We need a transport cover for the wheel opening under a floor robot. The buyer pulls it off by hand, without tools, before first use. Until then it keeps dirt out and carries the front of the machine, about 2.5 N, on the carton floor.

Take heights from the body's flat underside. The opening is round: 45 mm across for the first 1.2 mm up, then a 42.4 mm throat up to 9 mm, where a ledge faces upward and the well widens to 43.8 mm. The wheels can stand at any heading. They stay within a 38 mm circle, and their lowest point hangs 7.2 mm below the underside. The cover must take the weight off them and reach no more than 9 mm below the underside. Parcel drops and a warm lorry are to be expected. 200,000 a year.

The cover has to carry weight, snap in and come out by hand, so I mould it in one piece in PP, which bends without cracking.

It is a cup 41 mm across with a wall of about 0.8 mm. Its closed face lies 8.8 mm below the underside, within the 9 mm, so its inside clears the wheels by 8.8 - 0.8 - 7.2 = 0.8 mm. A cup only 8 mm deep would just meet them, and the wheels would still share the weight and the knocks of a drop. A 44.2 mm flange, 1.2 mm thick, fills the recess and passes the load into the body.

Two tongues, 8 mm wide, rise through the throat and catch 0.45 mm over the ledge. Bending that far strains them by about 1.5 x 1.1 x 0.45 / 8.3² = 1.1%, which is easy for PP. The backs of the barbs slope at 45 degrees, so a straight pull releases them.

For the thumb, a tab at the front reaches 10 mm out from the cup, braced by two small ribs. No thumb would get behind a short tab that lies flat against the underside. So from the flange's edge on it slopes away, and leaves 4 mm for a fingertip behind its end.

CAD program (build123d, mm):

```python
"""Front cap. Its closed face is at z = -0.8, the body's underside at z = 8; the front points to -y."""

from build123d import *

DRAFT = 1
UNDER = 8
CAP_BARB = 0.55
BARB_LEAD = 2.8
OPENING_D, CAP_D, CAP_FLANGE, CAP_TAB = 45, 41, 1.2, 14
TAB_REACH, TAB_GAP = 10, 4  # how far the tab stands out from the cup, and the room for a fingertip behind its end
CAP_WALL = 0.8
CAP_LOW = -0.8  # the closed face; its inside clears the wheels, which hang down to z = 0.8
THROAT_D = 42.4
LEDGE_Z = 17
TONGUE_W = 8


def oblong(width, depth, radius=0, at=(0, 0)):
    with BuildSketch() as sketch:
        with Locations(at):
            RectangleRounded(width, depth, radius) if radius else Rectangle(width, depth)
    return sketch.sketch


def between(x0, x1, y0, y1, radius=0):
    return oblong(x1 - x0, y1 - y0, radius, ((x0 + x1) / 2, (y0 + y1) / 2))


def outline(points, plane=Plane.XY):
    """A polygon; a third number rounds that corner."""
    corners = [p[:2] for p in points]
    clockwise = sum(a[0] * b[1] - a[1] * b[0] for a, b in zip(corners, corners[1:] + corners[:1])) < 0
    with BuildSketch(plane) as sketch:
        Polygon(*(corners[::-1] if clockwise else corners), align=None)
        for x, y, radius in (p for p in points if len(p) == 3):
            fillet(sketch.vertices().sort_by_distance((x, y))[0], radius)
    return sketch.sketch


def turned(points, mode=Mode.ADD):
    """Revolves an outline of (radius, height) about z."""
    add(revolve(outline(points, Plane.XZ), Axis.Z, mode=Mode.PRIVATE), mode=mode)


def barb(face, out, ledge, way):
    """A catch past a ledge: a gentle lead-in, and a back of 45 degrees that a hand can pull over it."""
    return [(face, ledge - way * 0.1), (face + out, ledge + way * (out - 0.1)), (face + out, ledge + way * (out + 0.35)), (face - 0.2, ledge + way * BARB_LEAD)]


r, step = CAP_D / 2, UNDER + CAP_FLANGE
with BuildPart() as cap:
    turned([(0, CAP_LOW), (r - 0.1, CAP_LOW, 1.2), (r + 0.1, UNDER), (OPENING_D / 2 - 0.4, UNDER), (OPENING_D / 2 - 0.4, step), (r - CAP_WALL + 0.1, step), (r - CAP_WALL - 0.1, CAP_LOW + CAP_WALL, 0.4), (0, CAP_LOW + CAP_WALL)])
    # Thumb tab on two ribs; from the flange's edge on it slopes away from the underside
    rim, tip, end = OPENING_D / 2 - 0.4, r + TAB_REACH, UNDER - TAB_GAP
    thumb = outline([(r - 0.5, UNDER), (rim, UNDER), (tip, end), (tip, end - 1.2), (rim, UNDER - 1.2), (r - 0.5, UNDER - 1.2)], Plane.XZ)
    rib = outline([(r - 0.5, UNDER - 1), (rim, UNDER - 1), (tip - 1, end), (r - 0.5, end)], Plane.XZ)
    for section, x, width in ((thumb, 0, CAP_TAB + 1), (rib, -CAP_TAB / 2, 1), (rib, CAP_TAB / 2, 1)):
        add(revolve(section, Axis.Z, mode=Mode.PRIVATE) & extrude(between(x - width / 2, x + width / 2, -OPENING_D, 0), LEDGE_Z, mode=Mode.PRIVATE))
    # Two tongues catch over the ledge of the well
    back, face = THROAT_D / 2 - 1.2, THROAT_D / 2 - 0.1
    tongue = outline([(back - 0.05, step), (face, step), *barb(face, CAP_BARB, LEDGE_Z, 1), (back + 0.1, LEDGE_Z + BARB_LEAD)], Plane.XZ)
    ring = revolve(tongue, Axis.Z, mode=Mode.PRIVATE)
    add(ring & extrude(Pos(0, 0, step) * oblong(TONGUE_W, 2 * OPENING_D), LEDGE_Z, taper=DRAFT, mode=Mode.PRIVATE))

result = cap.part
```
